A suction blower stands on a low stool inside a robot's pedestal. Four identical legs carry the stool's top.
- The top is a steel plate 380 mm square and 10 mm thick. Its underside must lie 330 mm above the floor.
- Leg centres are 155 mm from the plate's middle in both directions. Keep 8 mm inside the plate's edge.
- Blower, valves, filter and plate weigh 66 kg. The filter overhangs, so assume that two legs carry everything.
- The blower vibrates, and the stool is not anchored.
- The floor is hosed down at times.
- 2000 legs a year.

Half of 66 kg is 324 N on a leg, so strength hardly matters; I want a broad foot that does not rock and an end that welds easily to the plate. I saw the leg from 50 × 50 × 3 mm square tube in S235. It has about 540 mm² of metal, so the load presses it with 0.6 N/mm². A solid bar would only add weight.

At 155 mm from the middle, the tube's outer face lies 180 mm out. That leaves 10 mm of plate for a fillet weld. A 3 mm wall takes that weld without burning through.

Both ends are cut square, 330 mm apart, and the foot needs no plate of its own. One wall has a 6 mm hole, 82.5 mm from the end.

The model, in CadQuery:

```python
"""Stool leg."""

import cadquery as cq

STOOL_HEIGHT = 330
STOOL_TUBE = 50
STOOL_WALL = 3
VENT = 6
STOOL_LEG = (STOOL_TUBE, STOOL_WALL, 2 * STOOL_WALL, STOOL_HEIGHT)


def vent(size, wall, corner, length):
    return (
        cq.Workplane("YZ", origin=(size / 2, 0, length / 4))
        .circle(VENT / 2)
        .extrude(-(wall + 1))
    )


def square_tube(size, wall, corner, length):
    bore = (
        cq.Workplane("XY")
        .rect(size - 2 * wall, size - 2 * wall)
        .extrude(length)
        .edges("|Z")
        .fillet(corner - wall)
    )
    return (
        cq.Workplane("XY")
        .rect(size, size)
        .extrude(length)
        .edges("|Z")
        .fillet(corner)
        .cut(bore)
        .cut(vent(size, wall, corner, length))
    )


result = square_tube(*STOOL_LEG)
```
